While a fitter screws down the front of a 0.65 kg rack rail, something has to hold its rear end on the post. The rail ends in a 2 mm steel ear with a 2.9 mm hole, which must lie flat against the post. The hole behind it in the post may be 9.5 mm square or tapped M6, M5 or 10-32, the smallest with a bore of about 3.96 mm. Screws take over the load afterwards. 40,000 are needed a year, for indoor use.

The smallest tapped hole sets the diameter: 3.8 mm enters a 10-32 thread with 0.16 mm to spare, and also hangs in a square hole. A collar would hold the ear off a tapped post, so the pin has none. Its own step, from 3.8 mm down to a 2.8 mm tail, seats on the ear's face.

The pin stands 12 mm out of the ear, and a 1 mm radius on its nose helps it find the hole. Even with the whole 6.5 N at its tip, the tail sees 6.5 × 12 / 2.16 = 36 MPa.

The tail passes through the ear and is riveted over to 4.4 mm across and 0.8 mm high, so no thread or weld is needed. C10C takes that without cracking. The piece is cold headed, with the tail extruded and the nose rounded in one blow, and then zinc plated.

CAD program (CadQuery, mm):

```python
"""Locating pin."""

import cadquery as cq

PLATE_T = 2
EDGE_RADIUS = 0.3
PIN, PIN_NOSE = (3.8, 12), 1  # hangs the rear ear in the post's middle hole, square or tapped from 10-32 up, until it is screwed on
PIN_TAIL, PIN_HEAD = 2.8, (4.4, 0.8)  # riveted over behind the ear

tip = -PLATE_T - PIN_HEAD[1]

result = (
    cq.Workplane("XZ")
    .moveTo(0, PIN[1])
    .lineTo(PIN[0] / 2 - PIN_NOSE, PIN[1])
    .tangentArcPoint((PIN[0] / 2, PIN[1] - PIN_NOSE), relative=False)
    .lineTo(PIN[0] / 2, 0)
    .lineTo(PIN_TAIL / 2, 0)
    .lineTo(PIN_TAIL / 2, -PLATE_T)
    .lineTo(PIN_HEAD[0] / 2, -PLATE_T)
    .lineTo(PIN_HEAD[0] / 2, tip + 2 * EDGE_RADIUS)
    .tangentArcPoint((PIN_HEAD[0] / 2 - 2 * EDGE_RADIUS, tip), relative=False)
    .lineTo(0, tip)
    .close()
    .revolve(360, (0, 0), (0, 1))
)
```
